Clamping the outer ring of a robot wrist's crossed roller bearing is this part's job, and nothing else keeps the bearing in its housing. The ring is 120 mm outside and stands 0.02 mm proud of the floor of a 139 mm recess, which is the datum. The turning wrist passes 7 mm in front of that floor. A shaft seal 90 × 110 × 6 mm must sit in the same place and keep grease in. In an emergency stop the load tilts the bearing with 1,550 N m. The housing is steel and can be threaded anywhere between the bearing and the recess's edge. 300 a year.

Only 7 mm is free, so the cap is a flat ring 6 mm thick, which is also the seal's width. The seal is pressed into its 110 mm bore. The outside fits the 139 mm recess, and the inner 5 mm of the ring bears on the bearing.

The tilt decides the screws. On a 128 mm circle, 32 M4 screws see at most 4 × 1,550 / (32 × 0.128) = 1.5 kN each before prying, about 170 MPa in the thread. Twelve would see 4 kN each.

The heads are countersunk, since the wrist turns 1 mm in front of the cap. At 32 places the holes are 12.6 mm apart, which leaves 3.6 mm between the 9 mm countersinks.

C45 tube is turned to size and drilled in a jig. Steel keeps the thin ring stiff between the screws, and it is left bright. Its front lies outside the seal, where no grease comes, so it is coated with grease at assembly.

CAD program (build123d, mm):

```python
"""Roll cap. z points toward the turning wrist; the recess's floor, on which the cap lies, is at z = 64."""

import math
from typing import NamedTuple
from build123d import *

X = Vector(1, 0, 0)
Z = Vector(0, 0, 1)
CUT = Mode.SUBTRACT
SLIDE = 0.02  # play of a ground seat or a spigot in an H7 bore
LEAD_IN = 0.5
PITCH = {3: 0.5, 4: 0.7, 5: 0.8, 6: 1, 8: 1.25, 10: 1.5, 12: 1.75, 16: 2, 20: 2.5, 24: 3}
ROLL_BEARING_Z = 48
ROLL_CAP_D = 139
ROLL_CAP_T = 6
ROLL_OUT_D = 90
ROLL_CAP_PCD, ROLL_CAP_SCREWS = 128, 32  # they alone hold the bearing of axis 4 against the wrist's tilt
BEARINGS = {3807: (35, 47, 10), 6000: (10, 26, 8), 6001: (12, 28, 8), 6003: (17, 35, 10), 6005: (25, 47, 12), 6006: (30, 55, 13), 6804: (20, 32, 7), 6805: (25, 37, 7),
            6809: (45, 58, 7), 6818: (90, 115, 13), 6904: (20, 37, 9), 7013: (70, 100, 13), 8016: (80, 120, 16)}  # the last two have crossed rollers
SEALS = {12: (16, 3), 15: (24, 7), 16: (22, 3), 25: (32, 4), 80: (95, 8), 90: (110, 6)}  # lip seals by shaft diameter: outside, width


class Holes(NamedTuple):
    """A row of like holes. kind: drill, tap, ream or flat (counterbore, spot face); above: metal that stands before the mouth; fine: the pitch of a fine thread."""
    name: str
    spots: list
    way: Vector
    d: float
    depth: float
    kind: str = "drill"
    through: bool = True
    above: float = 0
    sink: float = 0
    fine: float = 0

    @property
    def pitch(self):
        return self.fine or PITCH[self.d]


class Turned(NamedTuple):
    """A turned piece along z: where it starts, and each step's diameter and end, outside and inside."""
    start: float
    outside: list
    inside: list


def facing(at, way, across=None):
    """A frame at a point, with its z along way."""
    way = Vector(way)
    return Location(Plane(Vector(at), across or (X if abs(way.X) < 0.01 else Z.cross(way)), way))


def polar(r, angle, z=0):
    return Vector(r * math.cos(math.radians(angle)), r * math.sin(math.radians(angle)), z)


def ring(d, count, z=0, start=0):
    return [polar(d / 2, start + 360 * k / count, z) for k in range(count)]


def outline(points, plane=Plane.XY, radius=0):
    """A sketch through corners (u, v) or (u, v, radius)."""
    with BuildSketch() as sketch:
        Polygon(*[p[:2] for p in points], align=None)
        for p in points:
            if r := p[2] if len(p) > 2 else radius:
                fillet(sketch.vertices().sort_by_distance((*p[:2], 0))[0], r)
    face = sketch.face()
    return plane * (face if face.normal_at().Z > 0 else -face)


def turned(profile, frame=Location(), mode=Mode.ADD):
    """Revolves (radius, height) corners about the z of a frame."""
    revolve(frame * outline(profile, Plane.XZ), Axis(frame), mode=mode)


def stepped(start, steps, sense=1):
    """(radius, height) corners of a row of steps, outside or, with sense -1, inside. The ends and all shoulders from 1.4 high have a lead-in."""
    corners, sizes = [], [None, *[d for d, _ in steps], None]
    for k, (d, end) in enumerate(steps):
        for z, way, beside in ((start, 1, sizes[k]), (end, -1, sizes[k + 2])):
            if d and (beside is None or sense * (d - beside) > 2.8):
                corners += [(d / 2 - sense * LEAD_IN, z), (d / 2, z + way * LEAD_IN)][::way]
            elif d != beside:
                corners.append((d / 2, z))
        start = end
    return corners


def turned_steps(form):
    turned(stepped(form.start, form.outside) + stepped(form.start, form.inside, -1)[::-1])


def drill(*rows):
    for row in rows:
        mouths = [facing(Vector(p), row.way) for p in row.spots]
        up = (Align.CENTER, Align.CENTER, Align.MIN)
        with Locations(*[m * Pos(0, 0, -row.above) for m in mouths]):
            Cylinder(row.d / 2, row.depth + row.above, align=up, mode=CUT)
        with Locations(*mouths):
            if row.kind == "tap" and not row.through:
                Cylinder(round(row.d - row.pitch + 0.01, 1) / 2, row.depth + 2 * row.pitch, align=up, mode=CUT)
            if row.sink:
                Cone(row.sink / 2, row.d / 2, (row.sink - row.d) / 2, align=up, mode=CUT)


ROLL_CAP_Z = ROLL_BEARING_Z + BEARINGS[8016][2]
ROLL_CAP_SPOTS = ring(ROLL_CAP_PCD, ROLL_CAP_SCREWS, ROLL_CAP_Z, 180 / ROLL_CAP_SCREWS)
ROLL_CAP = Turned(ROLL_CAP_Z, [(ROLL_CAP_D - SLIDE, ROLL_CAP_Z + ROLL_CAP_T)], [(SEALS[ROLL_OUT_D][0], ROLL_CAP_Z + ROLL_CAP_T)])
ROLL_CAP_HOLES = [Holes("screws", [p + Z * ROLL_CAP_T for p in ROLL_CAP_SPOTS], -Z, 4.5, ROLL_CAP_T, sink=9)]
form = ROLL_CAP
holes = ROLL_CAP_HOLES

with BuildPart() as part:
    turned_steps(form)
    drill(*holes)

result = part.part
```
